The tail deck of a 10 t cart is a 30 mm plate that stands on two casters. Its front edge, between the casters, needs stiffening from below. Datum: the middle of that edge, on the deck's underside; x across, y rearwards, z up.

- Bending across the deck along this edge: up to about 1 kN m.
- The casters' milled seats begin at x = ±200, their plates at ±210. Their wheels swing in as far as x = ±119 and reach up to z = -70.
- A tag plate, 170 x 36, hangs on the front, with M8 screws at x = ±70, z = -28.
- Two cable clips hang from the underside, with M6 screws at x = ±41, y = 20.
- Workshop air, some dust.
- One per cart, 24 carts a year.

Depth stiffens an edge best, but the caster wheels limit it to less than 70 mm. A 60 mm deep bar leaves them 10 mm. At 40 mm thick it has 40 x 60²/6 = 24,000 mm³, so even without the deck's help 1 kN m gives 42 MPa, or about 46 at the clips' threads. S355 flat bar, sawn to length, is enough.

The bar is 370 mm long and ends at x = ±185. That is 15 mm short of the caster seats, so the cutter that faces them has room.

The thickness also gives the threads a good bed. The two M8 holes in the front are 14 mm deep, and the two M6 holes come up in the middle of the underside. All are tapped after the bar is welded under the deck.

CAD program (build123d, mm):

```python
"""Tail web. z counts from the floor here, so the deck's underside is at z = 250; x and y of the solid are the brief's."""

import math
from build123d import *

SPINE_TOP = 280
PLATE = 25
WALL = 40
SEAT_Z = SPINE_TOP - PLATE
SEAT_STOCK = 5  # the tail deck is welded in so much thicker than PLATE; its two caster seats are then milled so deep into its underside
TAIL_DECK_Z = SEAT_Z - SEAT_STOCK
TAIL_CROSS_Y = 3400
TAIL_WEB_W = 370
TAIL_WEB_H = 60
TAG_Z = 222
TAG_PITCH = 140
CLIP_REACH = 21
BUNDLE_X = 20
WEB_CLIP_Y = TAIL_CROSS_Y + WALL / 2
PITCH = {3: 0.5, 4: 0.7, 5: 0.8, 6: 1, 8: 1.25, 10: 1.5, 12: 1.75, 16: 2, 20: 2.5}
DRILL_POINT = 118
X, Y, Z = Vector(1, 0, 0), Vector(0, 1, 0), Vector(0, 0, 1)
SIDES = (-1, 1)


def at(x, y, z, out=Z, across=None):
    """A place whose z points out of the work."""
    return Location(Plane((x, y, z), x_dir=across, z_dir=out))


def turned(*points):
    """A solid of revolution about z through (diameter, z) points."""
    return Solid.revolve(Face(Wire.make_polygon([(d / 2, 0, z) for d, z in points])), 360, Axis.Z)


def tapped(m, depth):
    """A blind thread, with the tap drill's hole and point below it."""
    core, deep = round(m - PITCH[m], 2), depth + math.ceil(2 * PITCH[m])
    return turned((0, 0), (m, 0), (m, -depth), (core, -depth), (core, -deep), (0, -deep - core / 2 / math.tan(math.radians(DRILL_POINT / 2))))


def holes(tool, places):
    add([place * tool for place in places], mode=Mode.SUBTRACT)


WEB_CLIPS = [at(side * (BUNDLE_X + CLIP_REACH), WEB_CLIP_Y, TAIL_DECK_Z - TAIL_WEB_H, -Z, -X * side) for side in SIDES]

with BuildPart() as web:
    with BuildSketch(Plane.XZ):
        with Locations((0, TAIL_DECK_Z)):
            Rectangle(TAIL_WEB_W, TAIL_WEB_H, align=(Align.CENTER, Align.MAX))
    extrude(amount=-WALL)
    holes(tapped(8, 14), [at(a * TAG_PITCH / 2, 0, TAG_Z, -Y) for a in SIDES])
    holes(tapped(6, 14), [Pos(0, -TAIL_CROSS_Y) * p for p in WEB_CLIPS])

result = web.part
```
